Please close the service opening at the elbow end of a welding robot's hollow upper arm. The opening is 112 mm in diameter, in a machined flat rim 146 mm across. The rim has six M5 threads, evenly spaced on a 130 mm circle around the same centre.

A swivelling conduit fitting has to sit exactly on that centre, since it lies on the elbow's axis. It has an M32 thread 10 mm long and a 4 mm lock nut, weighs about 120 g, and the conduit tugs on it lightly as the elbow turns. Liquid gasket goes between cover and rim, and the joint must keep out dust and splashing water. Spatter lands on the outside. The cover comes off whenever the joint's screws are checked. Yearly need: 400.

Nothing here asks for more than a flat disc, so I laser-cut it from 3 mm 5052 aluminium sheet and paint it. No tool is needed.

At 144 mm diameter it stays just inside the 146 mm rim and overlaps the opening by 16 mm all round, which gives the liquid gasket a broad land. Six 5.5 mm holes on the 130 mm circle leave 4 mm of sheet outside them.

The centre hole is 32.5 mm for the M32 fitting. Sheet and lock nut together take 7 mm of its 10 mm thread, so the nut engages fully. The fitting's weight and the conduit's light tug are small loads for a 3 mm plate held at six points.

The part in FreeCAD (millimetres):

```python
"""Elbow cover."""

import math
import FreeCAD as App
import Part
from FreeCAD import Vector


def polar(radius, angle):
    return Vector(radius * math.cos(math.radians(angle)), radius * math.sin(math.radians(angle)), 0)


def ring(circle, count, start=0):
    return [polar(circle / 2, start + 360 * k / count) for k in range(count)]


CLEARANCE = {3: 3.4, 4: 4.5, 5: 5.5, 6: 6.6, 8: 9, 10: 11, 12: 13.5, 16: 18}
SHEET = 3
HATCH_3 = 112
HATCH_3_SCREWS = ring(HATCH_3 + 18, 6)


def drilled(d, spots, grip):
    """The clearance holes for these screws."""
    return [Part.makeCylinder(CLEARANCE[d] / 2, grip + 1, spot - Vector(0, 0, 0.5)) for spot in spots]


HARNESS_GLAND = 32
opening = HATCH_3
gland = HARNESS_GLAND

cover = Part.makeCylinder((opening + 32) / 2, SHEET)
bore = Part.makeCylinder((gland + 0.5) / 2, SHEET + 1, Vector(0, 0, -0.5))
cover = cover.cut([bore] + drilled(5, HATCH_3_SCREWS, SHEET))

result = cover
Part.show(result)
```
